- Outer case of a round, glazed wall clock. It stands against the wall, hides the works and stops the glass from falling forward.
- Datum: the clock's axis, with z forward from the wall.
- Glass: 578 mm across, 3 mm thick, front face at z 78.5, loaded from behind and pressed forward by foam pads. Its edge must stay free. The pads, from radius 284.6 outward, must not show.
- Dial behind it: a flange of radius 295.6 at z 43.5 to 46, and twelve pillars at radius 292.5, every 30° from 15°, ending at z 71. A 2.5 mm tapping screw comes through each and reaches z 78.5.
- Load: a 160 N pull downward, parallel to the wall, between this part and the twelve pillars.
- Room: 700 mm across, 100 mm deep.
- Dry indoor air. It should look like aged bronze and be light.
- 20,000 a year, from tools that open in a straight line.

A light bronze-looking drum at 20,000 a year points to moulded ABS, painted. The drum is 600 mm across and 83 mm deep, with a 3 mm wall tapered 0.6° so that it leaves the mould. Its front turns in to a lip 15 mm wide with an opening of radius 284. That laps the glass by 5 mm and covers the pads. Beads with 2 mm rounds and a step dress the front.

Twelve bosses, 5 mm across, meet the pillars at z 71. Their 2 mm pilots take 7.5 mm of each screw, point included; a 160 N pull is 13 N a screw on average. The bosses are cored to their roots and stand about 1 mm off the drum on 1.5 mm ribs, since a thick lump against the wall would sink and show through the paint. Their inner edges lie at radius 290, which leaves the glass 1 mm of room.

CAD program (FreeCAD, mm):

```python
"""Rim."""

from math import radians, tan

import FreeCAD as App
import Part
from FreeCAD import Vector

RIB = 1.5
DRAFT = 1
LEAST_DRAFT = 0.6
RIM_R, DEPTH = 300, 83
RIM_T = 3
LIP_R, LIP_Z, LIP_STEP, LIP_BEAD = 284, 78.5, 2.2, 2
RIM_SCREW_R, RIM_SCREWS = 292.5, [15 + 30 * i for i in range(12)]
RIM_BOSS_D, RIM_BOSS_Z, RIM_PILOT_D = 5, 71, 2  # short bosses, cored to their roots and stood off the drum on thin ribs

AXIS = Vector(0, 0, 1)
lean, inside, knee = tan(radians(LEAST_DRAFT)), DEPTH - RIM_T, RIM_BOSS_Z - 1
front_r = RIM_R - DEPTH * lean


def cone(r, z0, z1):
    """Round boss or hole of radius r at z0, drafted toward z1."""
    high = abs(z1 - z0)
    end = r - high * lean
    if z1 > z0:
        return Part.makeCone(r, end, high, Vector(0, 0, z0))
    return Part.makeCone(end, r, high, Vector(0, 0, z1))


def rect(x, length, width, z):
    """Rectangular wire centred on (x, 0) at height z."""
    a, b = length / 2, width / 2
    return Part.makePolygon([
        Vector(x - a, -b, z), Vector(x + a, -b, z),
        Vector(x + a, b, z), Vector(x - a, b, z), Vector(x - a, -b, z),
    ])


def at_screws(shape):
    """Copies of shape at the rim screws, its x axis pointing outward."""
    first = shape.translated(Vector(RIM_SCREW_R, 0, 0))
    return [first.rotated(Vector(0, 0, 0), AXIS, angle) for angle in RIM_SCREWS]


high = inside - RIM_BOSS_Z
inset = 2 * high * tan(radians(DRAFT))
rib = Part.makeLoft([
    rect(RIM_BOSS_D / 2, RIM_BOSS_D - inset, RIB - inset, RIM_BOSS_Z),
    rect(RIM_BOSS_D / 2, RIM_BOSS_D, RIB, inside),
], True, True)
boss = rib.fuse(cone(RIM_BOSS_D / 2, inside, RIM_BOSS_Z)).removeSplitter()
pilot = cone(RIM_PILOT_D / 2, RIM_BOSS_Z, inside)

section = Part.Face(Part.makePolygon([Vector(r, 0, z) for r, z in [
    (RIM_R - RIM_T, 0), (RIM_R, 0), (front_r, DEPTH), (LIP_R + 8, DEPTH),
    (LIP_R + 6.5, DEPTH - LIP_STEP), (LIP_R + 2, DEPTH - LIP_STEP),
    (LIP_R, LIP_Z + 1), (LIP_R, LIP_Z), (LIP_R + 8, LIP_Z), (LIP_R + 9.5, inside),
    (front_r - RIM_T, inside), (RIM_R - RIM_T - knee * lean, knee), (RIM_R - RIM_T, 0),
]]))
# start the turn at a screw, so that the seam of the lip is buried in its boss
section = section.rotated(Vector(0, 0, 0), AXIS, RIM_SCREWS[0])
rim = section.revolve(Vector(0, 0, 0), AXIS, 360)
rim = rim.makeFillet(LIP_BEAD, [
    edge for edge in rim.Edges
    if isinstance(edge.Curve, Part.Circle) and edge.Curve.Center.z > LIP_Z + 2
])
rim = rim.fuse(at_screws(boss)).cut(at_screws(pilot)).removeSplitter()

result = rim
Part.show(result)
```
